Wanted: the rotating disc of a spring-applied holding brake, 30,000 a year. It is squeezed between a fixed steel plate and a steel armature with 262 N and must hold 2.5 N m; at high friction it may see 3.7.

Zero is the plate's friction face, positive toward the armature. The plate has a 40 mm bore and is 2.8 thick. The disc slides on a steel hub, 26 mm square with 4 mm corners, which comes from the plate's side and ends at +0.7. Behind it a circlip reaches 12.9 mm from the axis. Three posts, 5 mm thick, stand at a radius of 29.5. Ahead of the plate there is free room to -10 within a radius of 22.

The posts are cut to suit the disc's thickness and leave a gap of only 0.2 mm, so thickness must hold to 0.02. Speed is up to 5000 rpm, released.

The posts leave a radius of 27 mm, so the disc is 53 mm across. Linings from 40 to 53 mm put the force at a mean radius of 23.25. With a friction of 0.25 both faces give 2 × 0.25 × 262 × 0.02325 = 3.0 N m.

The hub reaches only 0.7 mm past the plate's face, too little to drive on. A 38 mm boss therefore goes through the plate's bore to -5 mm, which gives about 5 mm of engagement. The 26.1 mm square leaves 0.05 mm a side to slide, and a flared mouth finds the hub.

The whole disc is hot-pressed from phenolic friction compound, so no lining has to be bonded on. The square is broached. The disc is 4 mm thick. Inside 40 mm the rear face and the narrow ring round the boss lie 0.3 mm lower, so only the linings touch and only they are faced to the 0.02 mm.

The part in CadQuery (millimetres):

```python
"""Friction disc."""

import cadquery as cq

DRAFT = 1
BREAK = 0.3
DISC_T = 4
DISC_D, FRICTION_ID, DISC_RELIEF = 53, 40, 0.3
DISC_BOSS_D, DISC_BOSS_L, DISC_LEAD_IN = 38, 5, 0.8  # reaches through the plate to the hub
HUB_SQUARE, HUB_CORNER_R, HUB_PLAY = 26, 4, 0.1


def level(z):
    return cq.Workplane("XY", origin=(0, 0, z))


def hub_square(play=0):
    side = HUB_SQUARE + play
    return cq.Sketch().rect(side, side, angle=45).vertices().fillet(HUB_CORNER_R + play / 2)


def friction_pressing():
    """The disc without its square."""
    relief = level(0).circle(FRICTION_ID / 2).extrude(DISC_RELIEF)
    boss = level(DISC_RELIEF).circle(DISC_BOSS_D / 2).extrude(-DISC_BOSS_L - DISC_RELIEF, taper=DRAFT)
    lead_in = (
        level(-DISC_BOSS_L)
        .placeSketch(hub_square(HUB_PLAY + DISC_LEAD_IN))
        .extrude(DISC_LEAD_IN + BREAK, taper=35)
    )
    return (
        level(0)
        .circle(DISC_D / 2)
        .extrude(DISC_T)
        .cut(relief)
        .cut(relief.translate((0, 0, DISC_T - DISC_RELIEF)))
        .union(boss)
        .cut(lead_in)
    )


square = level(-DISC_BOSS_L).placeSketch(hub_square(HUB_PLAY)).extrude(DISC_BOSS_L + DISC_T)

result = friction_pressing().cut(square)
```
